Six of these, 2,400 a year, hold the removable rear cover of a belt guard at a fixed distance from the guard's front plate. The front plate is 2 mm mild steel with a 5 mm hole for each, and the cover's inner face lies 37.5 mm behind that plate and is held by an M4 x 8 screw through 2 mm of sheet. Each stands on a 78.5 mm radius between a pulley rim turning at 62.5 mm and the guard's band at 85 mm, and carries only the cover and light tugs from the strap that keeps the air union from turning.

With 2,400 a year and hardly any load, the part should cost little more than its bar. It is turned from 8 mm bright mild steel without touching the outside diameter. That leaves 12 mm to the pulley rim and 2.5 mm to the band.

The front end steps down to a 4.8 mm peg, 2 mm long. The peg drops into the plate's 5 mm hole, ends flush with the far side and can be plug welded there; S235 welds readily. The shoulder sets the 37.5 mm distance, so all six carry the cover level.

The rear end has an M4 thread 8 mm deep. The cover screw reaches 6 mm into it and cannot bottom.

The model, in FreeCAD:

```python
"""Guard post. Z runs forward from the cover's inner face; the front plate's rear face is at Z = 37.5."""

import FreeCAD as App
import Part
from FreeCAD import Vector

PITCH = {3: 0.5, 4: 0.7, 5: 0.8, 6: 1.0, 8: 1.25, 10: 1.5}
SHEET = 2

CAP_T = 5
CAP_GAP = 0.5
CAP_X = -CAP_GAP - CAP_T
BOX_X = -45
GUARD_PLATE_X = CAP_X - SHEET
POST_D, POST_L, POST_PEG, POST_TAP = 8, GUARD_PLATE_X - BOX_X, 5, 8
# (radius, z) points
POST_OUT = [
    (POST_D / 2 - 0.3, 0),
    (POST_D / 2, 0.3),
    (POST_D / 2, POST_L),
    ((POST_PEG - 0.2) / 2, POST_L),
    ((POST_PEG - 0.2) / 2, POST_L + SHEET - 0.3),
    ((POST_PEG - 0.2) / 2 - 0.3, POST_L + SHEET),
]


def half_section(out):
    points = [Vector(r, 0, z) for r, z in [(0, out[0][1]), *out, (0, out[-1][1])]]
    return Part.Face(Part.makePolygon(points + points[:1]))


def drill(shape, d, depth):
    return shape.cut(Part.makeCylinder(d / 2, depth))


def core_depth(m, depth):
    return depth + 1.6 * PITCH[m]


def tapped(shape, m, depth):
    shape = drill(shape, m, depth)
    return drill(shape, m - PITCH[m], core_depth(m, depth))


def make_guard_post():
    post = half_section(POST_OUT).revolve(Vector(0, 0, 0), Vector(0, 0, 1), 360)
    return tapped(post, 4, POST_TAP)


result = make_guard_post()
Part.show(result)
```
